A mobile robot's screen is a 6 mm glass held upright along one edge, and needs a flat face inside the column for it to be clamped against. Measured sideways from the column's 30×60 mm tube, the glass begins at 22.5 mm and the column's skin has its flange at 57; five clamps 120 mm long, with two M5 screws each, 70 mm apart, stand on a line at 13.5 mm and at heights from 610 to 1,690 in steps of 270. The screws are tightened to 5 N m, a visitor may press the glass with 30 N at 740 mm from the tube, and there is room from 390 to 1,765 mm above the floor; 150 a year.

A touch bends the seat where it leaves the tube: 30 N × 740 mm = 22.2 N m. If only the 120 mm beside one clamp carried it, a 5 mm plate has 500 mm³ there and sees 44 MPa. The same 5 mm gives each M5 screw a thread one diameter long, so no nuts are needed inside the column.

The piece is a plain S235 strip, 57 mm wide, which fills the space between tube and skin and can be welded to both. It runs from 396 to 1,750 mm, where the top clamp ends, so every clamp has a full bearing.

The laser cuts the ten holes with the outline, and they are tapped before welding. One strip for all five clamps keeps their faces in one plane, which matters more to glass than strength does.

The model, in CadQuery:

```python
"""Glass seat. The glass is clamped against it. x runs sideways, with the tube's side at x = -360.5; y is the height above the floor, and the face toward the glass is z = 0"""

import cadquery as cq

SKIN = 1.5
COLUMN_X = -392
COLUMN_W = 90
SCREEN_TOP = 1765
COLUMN_Z = 396
CORE_W = 30
COLUMN_IN = COLUMN_X + COLUMN_W
CORE_X = COLUMN_X + SKIN + CORE_W / 2
SEAT_T = 5
CORE_SIDE = CORE_X + CORE_W / 2
CLAMP_X = -347
CLAMP_PITCH = 70
CLAMP_Z = [610 + 270 * k for k in range(5)]


def row(count, pitch, about=0):
    return [about + (k - (count - 1) / 2) * pitch for k in range(count)]


CLAMP_SCREWS = [z for at in CLAMP_Z for z in row(2, CLAMP_PITCH, at)]

SEAT_TOP = SCREEN_TOP - 15

seat = (
    cq.Workplane("XY")
    .moveTo(CORE_SIDE, COLUMN_Z)
    .lineTo(COLUMN_IN - SKIN, COLUMN_Z)
    .lineTo(COLUMN_IN - SKIN, SEAT_TOP)
    .lineTo(CORE_SIDE, SEAT_TOP)
    .close()
    .extrude(SEAT_T)
)
seat = seat.cut(
    cq.Workplane("XY")
    .pushPoints([(CLAMP_X, z) for z in CLAMP_SCREWS])
    .circle(5 / 2)
    .extrude(SEAT_T)
)

result = seat
```
